- Purpose: open and close the outlet of an air-operated glue valve.
- Datum: underside of the piston with the valve shut, z up, mm.
- Piston: 8 high, threaded M3 right through, secured by an M3 nut 2.4 high on top.
- Stroke stop: at zero setting a flat spindle, 5 in diameter, stands at z 12.5 and must meet this part's end, not the nut.
- Seat: soft plastic, a 60° cone from 3 to 1.6 in diameter, its mouth at z −77.
- Guide: a plastic bush, bore 4.1, from z −66 to −56.5.
- Seals: two O-rings 4 × 1.5 in bores of 6.4, at z −8 and −34.
- Forces: the spring closes with 34 N; air can press up to 100 N against the stop.
- Setting: glue, sometimes with hard fillers, and several strokes a second.
- Number: 300 a year.

Two rubber seals and perhaps gritty glue work on this surface, so it must be hard and smooth as well as stainless. I turn it from 420 rod, harden it, then grind stem and point.

The stem is 3.95 mm in diameter throughout. It has 0.15 mm of play in the guide and squeezes each O-ring to about 1.2 mm. One plain diameter also lets it slide out through both seals.

The point has the seat's 60° cone, so it bears on the whole ring from 3 to 1.6 mm and not on an edge that would cut the plastic: 34 N on 5.1 mm² is 7 MPa. It ends in a 0.6 mm flat just inside the outlet.

At the top a shoulder seats the piston and an M3 stud goes through it. The stud ends at z 12.5, 2.1 mm above the nut, so the stop touches hardened steel. A 2 mm groove at its foot lets the piston seat fully.

The model, in FreeCAD:

```python
"""Needle. Origin: the shoulder under the piston."""

import math

import FreeCAD as App
import Part
from FreeCAD import Vector

RELIEF = 2
SEAT_Z = -12
SEAT_H = 4
SEAT_MOUTH = 3
NEEDLE_D = 3.95
NEEDLE_STUD = 12.5
NEEDLE_ANGLE = 30
PISTON_Z = 69


def turned(profile):
    """Revolves corners (r, z) about the z axis."""
    points = [Vector(r, 0, z) for r, z in profile]
    face = Part.Face(Part.makePolygon(points + points[:1]))
    return face.revolve(Vector(0, 0, 0), Vector(0, 0, 1), 360)


def needle_point():
    """Tip and root of the cone (r, z), which rests in the valve seat."""
    seat, slope = SEAT_Z + SEAT_H - PISTON_Z, math.tan(math.radians(NEEDLE_ANGLE))
    return [(r, seat + (r - SEAT_MOUTH / 2) / slope) for r in (0.3, NEEDLE_D / 2)]


tip, root = needle_point()
needle = turned([(0, tip[1]), tip, root, (NEEDLE_D / 2, 0), (1.15, 0), (1.15, RELIEF), (1.5, RELIEF), (1.5, NEEDLE_STUD - 0.4), (1.1, NEEDLE_STUD), (0, NEEDLE_STUD)])

result = needle
Part.show(result)
```
